A hinged paddle in a cattle drinking bowl opens the water valve by pressing on this part, which sits on the front end of the valve's stem. Measure from the front face of the brass guide, which has a 10 mm bore, 7.8 mm long, with a 0.4 mm chamfer. The stem's M4 end lies 1.8 mm inside that face. A spring, 7 mm inside and 9.2 mm outside, pushes the part forward from 7.8 mm inside.

The part must stop solidly on the guide after 3 mm, under as much as 370 N. Meanwhile the paddle's flat face tilts 6.4°. The part's place on the stem must be adjustable from the front and lockable by an M4 × 5 screw, and a 14 mm socket has to pass over it. It works wet; 30,000 a year.

The cap is a slider, a stop and a button in one. Its body, 9.92 mm across, runs in the 10 mm bore, and a 6.6 mm spigot behind centres the spring. In front, a hexagon flange of 12 mm across flats starts 3 mm ahead of the guide and lands on it. The contact is at least 21 mm², so 370 N gives less than 18 MPa.

The front is a shallow crown of 25.5 mm radius. When the paddle tilts 6.4°, the contact lies only 2.8 mm off the axis, on the crown and clear of the flange's edge.

An M4 thread runs right through. The stem enters from behind and the screw from the front, and the two jam against each other wherever the cap is set. Brass hexagon bar suits it: the flange's flats come with the bar, its corners pass inside the socket, and the rest is turned and tapped.

The part in CadQuery (millimetres):

```python
"""Push cap. z runs forward along the stem; the guide's front face is at z = 22.8 (CART_FRONT), with the cap at rest."""

from math import cos, radians
import cadquery as cq

STROKE = 3
CART_FRONT = 22.8
STEM_D = 4
CAP_Z, CAP_D, CAP_AF, CAP_FLANGE, CAP_EDGE, CAP_CROWN, CROWN_D = 15, 9.92, 12, 1.5, 0.4, 0.6, 11
CAP_HEAD = CART_FRONT + STROKE
CAP_TIP = CAP_HEAD + CAP_FLANGE + CAP_CROWN
SPIGOT_D, SPIGOT_L = 6.6, 3


def turned(points):
    """A half section (diameter, z), revolved about z."""
    return (
        cq.Workplane("XZ")
        .polyline([(d / 2, z) for d, z in points])
        .close()
        .revolve(360, (0, 0, 0), (0, 1, 0))
    )


def hexagon(af, z0, z1, edge):
    """Hexagon bar with chamfered corners and a flat toward -y."""
    corner = af / cos(radians(30))
    return (
        cq.Workplane("XY", origin=(0, 0, z0))
        .polygon(6, corner)
        .extrude(z1 - z0)
        .intersect(turned([(0, z0), (corner - 2 * edge, z0), (corner + 0.2, z0 + edge + 0.1), (corner + 0.2, z1 - edge - 0.1), (corner - 2 * edge, z1), (0, z1)]))
    )


CAP_REAR = CAP_Z - SPIGOT_L
CAP_OUTSIDE = [(SPIGOT_D, CAP_REAR), (SPIGOT_D, CAP_Z), (CAP_D, CAP_Z), (CAP_D, CAP_HEAD)]
CROWN_R = (CROWN_D ** 2 / 4 + CAP_CROWN ** 2) / (2 * CAP_CROWN)

crown = (
    cq.Workplane("XY", origin=(0, 0, CAP_TIP - CROWN_R))
    .sphere(CROWN_R)
    .workplane(offset=CROWN_R - CAP_CROWN)
    .split(keepTop=True)
)

result = (
    turned([(0, CAP_REAR), *CAP_OUTSIDE, (0, CAP_HEAD)])
    .union(hexagon(CAP_AF, CAP_HEAD, CAP_HEAD + CAP_FLANGE, CAP_EDGE))
    .union(crown)
    .cut(cq.Workplane("XY").circle(STEM_D / 2).extrude(CAP_TIP + 1))
)
```
